- Four of these join the two carriage plates of a pen plotter. One plate runs on the Y rods, the other carries the X rods, so the posts also decide whether X is square to Y.
- Flat faces of the plates: 25 mm apart, parallel.
- Each plate has a reamed Ø6 seat, 3 deep, at every corner, 59.5 and 54 mm from the centre. Its mouth has a 0.4 mm chamfer at 45°, which leaves room for a radius of up to 0.4 at the root of a spigot. Behind it a 3.4 hole runs on to the outer face, 8 mm from the flat one.
- M3 × 12 screws come in from both outer faces.
- Squareness wanted: 0.2 mm over 240 mm of travel, also after the carriage has been opened and closed.
- Needed: 200 a year.

Squareness hangs on the fit in the seats. Each end is a turned spigot of Ø5.97, so the play is 0.03 mm at 80 mm from the centre. That allows 0.4 mrad either way, or 0.1 mm over 240 mm, and no more after any reassembly. Plain spacers on 3.4 holes would leave 0.4 mm of play round the screws.

The post is turned from 8 mm hexagon bar, aluminium 6061-T6. The flats take a spanner while the screws are tightened, and the bar needs turning only at its ends. The shoulders, 25 apart, set the gap between the plates.

The spigots are 2.5 long in seats 3 deep, so the shoulders land first. A 2.5 hole runs right through and is tapped M3 for 8 mm from each end. The screws engage 6.5 mm of it.

The part in build123d (millimetres):

```python
"""Corner post. Origin on its lower shoulder; tapped from both ends."""

from build123d import *

M3_CORE, M3_TAPPED = 2.5, 8  # in turned pieces
LEAD_IN = 0.4  # chamfer at the mouth of seats
TURNED_EDGE, TURNED_ROOT = 0.3, 0.4  # chamfers and shoulder radii of turned pieces
POST_L = 25
HEX_BAR = 8
SPIGOT_D = 6
SPIGOT_L = 2.5
SPIGOT_PLAY = 0.03
UP = (Align.CENTER, Align.CENTER, Align.MIN)
DOWN = (Align.CENTER, Align.CENTER, Align.MAX)


def seat(at, way, d, depth, through=False, lead=LEAD_IN):
    """A hole in the open part from a face along way, with a lead-in at each mouth."""
    mouth = Plane(at, z_dir=way)
    with Locations(mouth):
        Cylinder(d / 2, depth, align=UP, mode=Mode.SUBTRACT)
    with Locations(mouth, *[Plane(mouth.offset(depth).origin, z_dir=-mouth.z_dir)] * through):
        Cone(d / 2 + lead, d / 2, lead, align=UP, mode=Mode.SUBTRACT)


def pillar(length, lower, upper):
    """Hexagon bar, from z = 0 to length, with a turned end (diameter, length) beyond each shoulder."""
    with BuildPart() as bar:
        with BuildSketch():
            RegularPolygon(HEX_BAR / 2, 6, major_radius=False)
        extrude(amount=length)
        for (d, long), shoulder, align, last in ((lower, 0, DOWN, 0), (upper, length, UP, -1)):
            with Locations((0, 0, shoulder)):
                Cylinder(d / 2, long, align=align)
            chamfer(bar.edges().sort_by(Axis.Z)[last], TURNED_EDGE)
            fillet(bar.edges().filter_by(GeomType.CIRCLE).filter_by_position(Axis.Z, shoulder, shoulder), TURNED_ROOT)
    return bar.part


spigot = (SPIGOT_D - SPIGOT_PLAY, SPIGOT_L)
with BuildPart() as post:
    add(pillar(POST_L, spigot, spigot))
    Hole(M3_CORE / 2)
    for z, way in ((-SPIGOT_L, 1), (POST_L + SPIGOT_L, -1)):
        seat((0, 0, z), (0, 0, way), 3, M3_TAPPED, lead=0.2)

result = post.part
```
